A 4 mm steel arch stands beside the drive sprocket of a tracked mower and holds the sprocket's outer bearing. The flat plate is too limp sideways. Design a piece for its inner face that stiffens it and closes it round the turning hub.

Datum: the arch's centre, on the hub's axis. The outline is a round top of 52 mm radius, with straight flanks tangent to it. They run down to points 72 mm either side and 119 mm below the centre. Each leg is 30 mm wide at the foot. The hub turns inside at 22.5 mm radius. Outside, the track's guides pass at 73 mm radius and come within 22 mm of the plate's inner face. 1,000 a year, in mud and wet grass.

Standing a strip on edge along the outline turns the flat plate into a flanged one. A 30 x 4 mm leg has a second moment of only 160 mm4 sideways, and a 3 x 20 mm strip adds 2,000 mm4 by itself.

Twenty millimetres is also as deep as I want to go, since it ends short of the guides' 22 mm. The bend's centre line is 50.5 mm in radius, so the strip's outer face lies flush with the arch's edge, and 26 mm stay free round the hub.

It is flat bar with one bend of about 162 degrees and two straight legs of about 128 mm, made round a single former. S235 suits both the bend and the weld to the plate, and the two are painted together.

The model, in build123d:

```python
"""Arch band. Flat bar bent round the arch's outline and welded to its inner face; the origin is the arch's centre, in the middle of the bar's width."""

import math
from build123d import *

SHEET = 3
PLATE = 4
BEAM_Z = 147
SPROCKET_Z = 275
ARCH_R = 52
ARCH_LEGS = (42, 72)
ARCH_BAND = 20
ARCH_SHIM = 1


def polar(r, degrees):
    return Vector(r * math.cos(math.radians(degrees)), r * math.sin(math.radians(degrees)))


ARCH_Z = BEAM_Z + ARCH_SHIM
ARCH_CENTRE = SPROCKET_Z - ARCH_Z
ARCH_FLANK = Vector(ARCH_LEGS[1], 2 * PLATE - ARCH_CENTRE)  # from the arch's centre to the foot of its flank
BAND_START = math.degrees(math.atan2(ARCH_FLANK.Y, ARCH_FLANK.X) + math.acos(ARCH_R / ARCH_FLANK.length))  # where the flank leaves the round
BAND_LEG = math.floor(math.sqrt(ARCH_FLANK.length ** 2 - ARCH_R ** 2)) - 1

r = ARCH_R - SHEET / 2
knee = polar(r, BAND_START)
foot = knee + polar(BAND_LEG, BAND_START - 90)
with BuildPart() as band:
    with BuildLine() as path:
        Line(foot, knee)
        ThreePointArc(knee, (0, r), (-knee.X, knee.Y))
        Line((-knee.X, knee.Y), (-foot.X, foot.Y))
    with BuildSketch(Plane(foot, x_dir=knee, z_dir=knee - foot)):
        Rectangle(SHEET, ARCH_BAND)
    sweep(path=path.wire())

result = band.part
```
